A small sonar stands on an upright plate, which rises from a level foot on a servo's horn. Two of these parts, one at each side, keep the plate square to the foot.

Take the corner where the foot's upper face meets the plate's rear face as datum. The foot reaches 19 mm back; the plate rises 24 mm, is 2 mm thick, and has slots 2.2 mm wide from 2.9 to 8.1 mm above the foot. The servo's axis is 10 mm behind the plate.

If the turning sonar strikes something, the servo's 0.15 N m pushes the plate back with about 7 N, 12 mm above the foot. The robot has two sonars, so we need four pieces a year.

The push of 7 N at 12 mm makes only 84 N mm, but a 2 mm plate glued by its edge would soon work loose under it. A triangle in the corner turns that bending into push and pull along two glued edges. The slots suit 2 mm plywood, cut by laser.

It runs 14 mm along the foot and 12 mm up the plate, as high as the push acts. Behind it, 5 mm of the foot remains free.

Both points of the triangle are cut off 2 mm wide, since a sharp tip in plywood would char and break. One tab, 5 mm high and 2 mm long, fills the plate's slot and ends flush with its front. It sets the height and holds the piece upright while the glue dries. The same piece serves on either side.

CAD program (CadQuery, mm):

```python
"""Sonar gusset: x runs ahead from the servo's axis, y up; the corner of foot and plate lies at (10, 14)."""

import cadquery as cq

PLY = 2
MICRO_TOP = 12
SONAR_AHEAD = 10
GUSSET = (14, 12)
GUSSET_TAB_Z = (17, 22)

low = MICRO_TOP + PLY
gusset = (
    cq.Workplane("XY")
    .polyline([
        (SONAR_AHEAD, low),
        (SONAR_AHEAD, GUSSET_TAB_Z[0]),
        (SONAR_AHEAD + PLY, GUSSET_TAB_Z[0]),
        (SONAR_AHEAD + PLY, GUSSET_TAB_Z[1]),
        (SONAR_AHEAD, GUSSET_TAB_Z[1]),
        (SONAR_AHEAD, low + GUSSET[1]),
        (SONAR_AHEAD - 2, low + GUSSET[1]),
        (SONAR_AHEAD - GUSSET[0], low + 2),
        (SONAR_AHEAD - GUSSET[0], low),
    ])
    .close()
    .extrude(PLY)
)

result = gusset
```
